The coupling bar of a child's brace ends in two flat ears, one behind each hip. Line the front face of each ear, so that clothes and fingers don't meet bare metal.

Datum: the ear's screw, with the bar's middle to one side.
- The ear's end is round, 8 mm in radius. Its lower edge is straight, 8 mm below the screw. Its upper edge climbs toward the middle, to 14.4 mm above the screw where the flat ends, 15.9 mm inward.
- A hard washer, 10 mm across and 1 mm thick, sits on the metal round the screw and must stay seated on it.
- A rod end's eye, 18 mm across, hangs in front with its face 2 mm from the ear. It tilts by up to 4 degrees.
- The two ears are mirror images. 80 linings a year.

The gap in front of the ear settles the thickness. The eye is 2 mm away, and a tilt of 4 degrees brings its edge 9 mm × sin 4° = 0.6 mm nearer. Cloth 1 mm thick leaves 0.4 mm, so it doesn't rub.

It is a flat piece cut from cloth. The outline follows the ear's own edge and stops where the bar starts to bend, so the piece needs no forming and is about 24 mm long.

The hole is 11 mm across. That clears the washer by 0.5 mm all round and keeps cloth out of the clamped joint, where it would creep and let the screw go slack.

The mirrored ears don't call for two shapes: the same piece is turned over for the other side.

CAD program (build123d, mm):

```python
"""Ear lining."""

import math
from build123d import *

PLATE_T = 6.35
BAND_RUN = [15, (220, 10), 7, (52, 80), 26]  # its inner face
ROCKER_RUN = [15, (260, 10), 7, (58, 20), 7, (23, -30), 27]  # its front face
ROCKER_W, EAR_R = 40, 8
CLOTH_T = 1
SPACER_D = 10
UPPER_T = 9.5
LEAF_GAP = 0.5
CONNECTOR_T = 4.5
LUG_W = 9


def sin(degrees):
    return math.sin(math.radians(degrees))


def cos(degrees):
    return math.cos(math.radians(degrees))


def run_points(run, start=(0, 0), heading=0, out=0, step=None):
    """Distance, point and heading at each joint of a run of lengths and (radius, angle) bends, or at steps along it; out shifts it to the right."""
    x, y, far = *start, 0
    stations = [(0, (x + out * sin(heading), y - out * cos(heading)), heading)]
    for leg in run:
        radius, angle = leg if isinstance(leg, tuple) else (0, 0)
        length = radius * math.radians(abs(angle)) or leg
        count = math.ceil(length / step) if step else 1
        for _ in range(count):
            chord = 2 * radius * sin(abs(angle) / count / 2) or length / count
            x, y = x + chord * cos(heading + angle / count / 2), y + chord * sin(heading + angle / count / 2)
            heading, far = heading + angle / count, far + length / count
            stations.append((far, (x + out * sin(heading), y - out * cos(heading)), heading))
    return stations


def shifted(run, out):
    """The run that lies so far to the right."""
    return [(leg[0] + math.copysign(out, leg[1]), leg[1]) if isinstance(leg, tuple) else leg for leg in run]


UPPER_X = run_points(BAND_RUN, out=PLATE_T)[-1][1][0]
CONNECTOR_W = UPPER_T + LEAF_GAP
LINK_X = UPPER_X + CONNECTOR_W + CONNECTOR_T - LUG_W / 2


def ear_reach(neutral):
    far, (x, _), _ = run_points(shifted(ROCKER_RUN, neutral))[-1]
    return far - x + LINK_X


def rocker_outline(neutral, grow=0):
    """Straight below, arched above, round at the ears."""
    reach, r, rise = ear_reach(neutral), EAR_R + grow, ROCKER_W - EAR_R + grow
    arch = (reach**2 + rise**2 - r**2) / (2 * (rise - r))
    lean = math.degrees(math.asin(reach / (arch - r)))
    x, z = reach + r * sin(lean), r * cos(lean)
    with BuildLine(mode=Mode.PRIVATE) as flat:
        Line((-reach, -r), (reach, -r))
        ThreePointArc((reach, -r), (reach + r, 0), (x, z))
        ThreePointArc((x, z), (0, rise), (-x, z))
        ThreePointArc((-x, z), (-reach - r, 0), (-reach, -r))
    return flat.wire()


def ear_lining_face():
    with BuildSketch(mode=Mode.PRIVATE) as flat:
        add(Face(rocker_outline(PLATE_T / 2)).moved(Pos(-ear_reach(PLATE_T / 2), 0)))
        Rectangle(2 * (LINK_X - run_points(ROCKER_RUN)[-2][1][0]), 2 * ROCKER_W, mode=Mode.INTERSECT)
        Circle(SPACER_D / 2 + 0.5, mode=Mode.SUBTRACT)
    return flat.face()


with BuildPart() as lining:
    extrude(ear_lining_face(), CLOTH_T, dir=(0, 0, 1))

result = lining.part
```
